- Operator's panel on the nose of a floor robot, sloping down forward at 15°.
- Datum: its rear upper edge on the centre line, 265 mm above the floor; x right, y along the slope, forward negative.
- It lies on a plastic shell, 450 mm wide and 208 mm long, with a front radius of 1,000, corners of 120 and flanks of 800 mm. Its walls lean in by 1.5°, so at the panel its edge lies 1.5 to 2.5 mm inside that outline. Six M5 points: (±70, −186), (±183, −128), (±203, −25).
- Upright wall behind: M5 at x ±35 and ±175, 244 mm above the floor. Two brackets stand against it at x ±102.5 to ±130, up to 249 mm. Each runs on forward as an upright 3 mm steel plate, x ±102.5 to ±105.5, and the panel lies on its top edge: on the right from y −9 to −168, on the left only behind −30 and ahead of −152, as that one passes under the display.
- Display: bezel 167 x 108 mm about (−73, −91), M5 at 110 x 128 mm.
- Devices for 22.3 mm holes: emergency stop (84, −124), buttons (124, −92) and (124, −129).
- It takes a fist on the stop button.
- 150 a year.

A blow on the stop button should go into the frame and not only into a plastic shell. So the panel lies on the brackets' plates, and the right one, 18.5 mm beside the button's axis, takes most of the blow. A rear flange, 124 mm behind the button, screws the panel to the upright wall, and studs clamp it to the shell.

It is 2 mm aluminium 5052-H32, laser cut, bent once and powder coated. The flange hangs plumb while the face slopes, so the inside angle is 75°. It is 30 mm deep, enough for clinch nuts 21 mm below the edge, and is notched 34 mm wide at each bracket.

The outline follows the shell's, 8.5 mm inside it. As the shell leans in, an even rim of 6 to 7 mm of plastic shows at the front and sides. The display's bezel passes a cut-out with 0.5 mm to spare on each side. Studs are pressed in from the top through 5 mm holes and their heads finish flush, which leaves no screws on the face.

CAD program (build123d, mm):

```python
"""Console."""

import math
from build123d import *

HALF = 225
NOSE_LENGTH = 200
DECK = 265
CLINCH = {4: (5.4, 7.9, 2), 5: (6.4, 8.7, 2), 6: (8.7, 11, 4)}  # shank, body, height
THIN = 2
CROWN_R, CORNER_R, FLANK_R = 1000, 120, 800
SLOPE = 15
PANEL_BOLTS = [(35, 244), (175, 244)]
FLANGE_HALF = 190
CHEEK_X = 104
CHEEK_FLANGE = (130, 196, 249)  # outer, lower and upper edge
PANEL_INSET = 8.5
PANEL_LENGTH = 208
PANEL_STUDS = [(70, -186), (183, -128), (203, -25)]
DISPLAY_AT = (-73, -91)
DISPLAY_BEZEL = (167, 108)
DISPLAY_STUDS = (110, 128)
STOP_AT, BUTTONS_AT, PANEL_HOLE = (84, -124), [(124, -92), (124, -129)], 22.3  # 22 mm panel devices
BASE = (Align.CENTER, Align.CENTER, Align.MIN)
CUT = Mode.SUBTRACT
UP = (0, 0, 1)
DOWN = (0, 0, -1)
RIGHT = (1, 0, 0)
FORE = (0, -1, 0)
SLOPED = Location((0, 0, DECK), (SLOPE, 0, 0))  # the console's top face


def aim(at, way=UP):
    """A place whose z axis points along way."""
    return Plane(origin=at, z_dir=way, x_dir=(0, 1, 0) if abs(way[0]) > 0.99 else Vector(1, 0, 0) - Vector(way) * way[0]).location


def both(*spots):
    """Each spot on the left and on the right."""
    return [(side * x, *rest) for x, *rest in spots for side in (-1, 1)]


def grid(width, length, x=0, y=0):
    return [(u, v) for v in span(length, y) for u in span(width, x)]


def level(spots, z):
    return [(x, y, z) for x, y in spots]


def across(spots, y):
    return [(x, y, z) for x, z in spots]


def holes(spots, d, depth, way=DOWN):
    with Locations(*[aim(spot, way) for spot in spots]):
        Cylinder(d / 2, depth, align=BASE, mode=CUT)


def span(size, middle=0):
    return middle - size / 2, middle + size / 2


def shape(points, radius=0, grow=0):
    with BuildSketch() as sketch:
        turn = sum(a[0] * b[1] - b[0] * a[1] for a, b in zip(points, [*points[1:], points[0]]))
        Polygon(*(points if turn > 0 else points[::-1]), align=None)
        if grow:
            offset(amount=grow, kind=Kind.INTERSECTION)
        if radius:
            fillet(sketch.vertices(), radius + grow)
    return sketch.sketch


def oblong(size, radius, x=0, y=0):
    with BuildSketch() as sketch:
        with Locations((x, y)):
            RectangleRounded(*size, radius)
    return sketch.sketch


def strip(points, thick, bend=1):
    """The section of bent sheet. Its outside follows the points, with the metal on their left; the bends' inner radius is given in thicknesses."""
    tight, wide = bend * thick, (bend + 1) * thick
    points = [Vector(p) for p in points]
    ways = [(b - a).normalized() for a, b in zip(points, points[1:])]
    lefts = [Vector(-w.Y, w.X) for w in ways]
    other = [p + (a + b) * (thick / (1 + a.dot(b))) for p, a, b in zip(points, [lefts[0], *lefts], [*lefts, lefts[-1]])]
    with BuildSketch() as sketch:
        add(shape([(p.X, p.Y) for p in (*points, *other[::-1])]))
        for k in range(1, len(points) - 1):
            radii = (wide, tight) if ways[k - 1].cross(ways[k]).Z > 0 else (tight, wide)
            for corner, radius in zip((points[k], other[k]), radii):
                fillet(sketch.vertices().sort_by_distance(corner)[0], radius)
    return sketch.sketch


def along_x(section, start, end, mode=Mode.ADD):
    """Extrudes a section drawn in (y, z)."""
    extrude(Plane.YZ.offset(start).location * section, amount=end - start, dir=RIGHT, mode=mode)


def along_z(section, start, end, mode=Mode.ADD):
    extrude(Pos(0, 0, start) * section, amount=end - start, dir=UP, mode=mode)


def plan(inset, length=NOSE_LENGTH, back=0):
    """The shell's outline, set in by so much: a crowned front, two corners and two flanks."""
    with BuildSketch() as sketch:
        with Locations((0, CROWN_R - length)):
            Circle(CROWN_R - inset)
        for side in (-1, 1):
            with Locations((side * (HALF - FLANK_R), 0)):
                Circle(FLANK_R - inset, mode=Mode.INTERSECT)
        with Locations((0, back)):
            Rectangle(3 * HALF, 3 * length, align=(Align.CENTER, Align.MAX), mode=Mode.INTERSECT)
        fillet(sketch.vertices().sort_by(Axis.Y)[:2], CORNER_R - inset)
    return sketch.sketch


def panel():
    """The sloping black plate on the shell, with its top face at z = 0 and a flange that hangs plumb at its rear."""
    a, drop = math.radians(SLOPE), 30
    root = -2 * THIN * math.tan(math.pi / 4 + a / 2)
    along_z(plan(PANEL_INSET, PANEL_LENGTH, back=root), -THIN, 0)
    along_x(strip([(-drop * math.sin(a), -drop * math.cos(a)), (0, 0), (root - 5, 0)], THIN), -FLANGE_HALF, FLANGE_HALF)
    with Locations(*[SLOPED.inverse() * aim(spot, FORE) for spot in across(both(*PANEL_BOLTS), 0)]):
        Cylinder(CLINCH[5][0] / 2, THIN, align=BASE, mode=CUT)
    notch = CHEEK_FLANGE[0] - CHEEK_X + 8, 2 * drop
    with Locations(*[SLOPED.inverse() * Pos(x, 0, CHEEK_FLANGE[2] + 1) for x in span(CHEEK_X + CHEEK_FLANGE[0] - 1)]):
        Box(notch[0], 3 * THIN, notch[1], align=(Align.CENTER, Align.CENTER, Align.MAX), mode=CUT)  # room for the brackets
    holes(level(both(*PANEL_STUDS), 0), 5, THIN)


with BuildPart() as plate:
    panel()
    along_z(oblong([size + 1 for size in DISPLAY_BEZEL], 3.5, *DISPLAY_AT), -THIN, 0, CUT)
    holes(level(grid(*DISPLAY_STUDS, *DISPLAY_AT), 0), 5, THIN)
    holes(level([STOP_AT, *BUTTONS_AT], 0), PANEL_HOLE, THIN)

result = plate.part
```
